Design the tyre for a small indoor robot that steers by scrubbing its wheels sideways.

The rim is given. Measured from the wheel's mid-plane and axis, each side has a seat 49 mm in diameter between 9.6 and 11.6 mm. Outside it is a lip 53 mm in diameter, out to 12.9 mm; inside it a rib of the same diameter, in to 8.4 mm. Between the ribs the rim is 49 mm in diameter.

- Rolling diameter: 65 mm, because speed and ride height depend on it.
- Load: 4 N downward, with 2.4 N sideways in a turn.
- Floors: vinyl and carpet tile, with friction of 0.8 hoped for.
- Stays on the rim without glue, and can be replaced by hand.
- Room: the chassis wall stands 17.5 mm from the mid-plane on the inner side.
- Quantity: 12,000 a year.

Grip and a stretch fit both call for soft rubber, so this is natural rubber, compression-moulded around a core and stripped off it.

Each edge carries a bead 1.9 mm wide for the 2 mm seat. Its free diameter is 47.3 mm on a 49 mm seat, a stretch of 3.6 %, and the lip and rib trap it sideways. That replaces glue.

The tyre is 26 mm wide, which leaves 4.5 mm to the chassis wall. The middle is hollow: the tread band's inside is 59.8 mm in diameter, 3.4 mm clear of the ribs, so it can give a little over floor joints. Band and sidewalls are about 2.6 mm thick.

Thirty zigzag cross grooves, 1 mm deep, and five grooves around the tyre cut the tread into blocks. At least 1.6 mm of rubber remains under them. The centre groove is wider, 2.2 mm, and has a low seam in it that stays 0.45 mm below the tread, off the floor.

The model, in build123d:

```python
"""Tyre."""

from build123d import *

SIDES = (-1, 1)
WHEEL_R = 32.5
TYRE_HALF, TYRE_WALL, TYRE_CROWN, TYRE_SHOULDER = 13, 2.6, 0.4, 2
TREAD_BLOCKS, TREAD_DEPTH, GROOVE_W, GROOVE_PITCH, CROSS_GROOVE_W, TREAD_SLANT = 30, 1, 1, 4, 1.3, 0.8
CENTRE_GROOVE_W, SEAM_W, SEAM_H = 2.2, 0.6, 0.4
RIM_R = 26.5
RIM_HALF = 12.9
RIM_LIP = 1.3
SEAT_R = 24.5
BEAD_W = 2
BEAD_STRETCH = 0.85

bead_r, bead_out = SEAT_R - BEAD_STRETCH, RIM_HALF - RIM_LIP - 0.05
bead_in, groove_r = bead_out - BEAD_W + 0.1, WHEEL_R - TREAD_DEPTH
with BuildPart() as tyre:
    with BuildSketch(Plane.XZ) as section:
        with BuildLine():
            ThreePointArc((WHEEL_R - TYRE_CROWN, -TYRE_HALF), (WHEEL_R, 0), (WHEEL_R - TYRE_CROWN, TYRE_HALF))
            for s in SIDES:
                Polyline(
                    (WHEEL_R - TYRE_CROWN, s * TYRE_HALF), (RIM_R + 0.9, s * TYRE_HALF), (RIM_R + 0.1, s * bead_out), (bead_r, s * bead_out),
                    (bead_r, s * bead_in), (RIM_R, s * bead_in), (RIM_R + 1.5, s * (TYRE_HALF - TYRE_WALL)), (WHEEL_R - TYRE_WALL, s * (TYRE_HALF - TYRE_WALL - 0.5)), (WHEEL_R - TYRE_WALL, 0),
                )
        make_face()
        fillet(section.vertices().group_by(Axis.X)[-1], TYRE_SHOULDER)
        with Locations((groove_r + 0.15 + TREAD_DEPTH / 2, 0)), GridLocations(0, GROOVE_PITCH, 1, 5):
            Rectangle(TREAD_DEPTH, GROOVE_W, mode=Mode.SUBTRACT)
        with Locations((groove_r + 0.15 + TREAD_DEPTH / 2, 0)):
            Rectangle(TREAD_DEPTH, CENTRE_GROOVE_W, mode=Mode.SUBTRACT)
    revolve(axis=Axis.Z)
    zigzag = [(TREAD_SLANT / 2, -TYRE_HALF - 1), (-TREAD_SLANT, -2 * GROOVE_PITCH), (TREAD_SLANT, 0), (-TREAD_SLANT, 2 * GROOVE_PITCH), (TREAD_SLANT / 2, TYRE_HALF + 1)]
    with BuildSketch(Plane.YZ.offset(groove_r), mode=Mode.PRIVATE) as groove:
        Polygon(*[(y + CROSS_GROOVE_W / 2, z) for y, z in zigzag], *[(y - CROSS_GROOVE_W / 2, z) for y, z in zigzag[::-1]], align=None)
    cutter = extrude(Plane.YZ.offset(groove_r) * groove.sketch_local, 2 * TREAD_DEPTH, dir=(1, 0, 0), mode=Mode.PRIVATE)
    with PolarLocations(0, TREAD_BLOCKS):
        add(cutter, mode=Mode.SUBTRACT)
    with BuildSketch():  # the seam in the centre groove
        Circle(groove_r + 0.15 + SEAM_H)
        Circle(groove_r - 0.5, mode=Mode.SUBTRACT)
    extrude(amount=SEAM_W / 2, both=True)

result = tyre.part
```
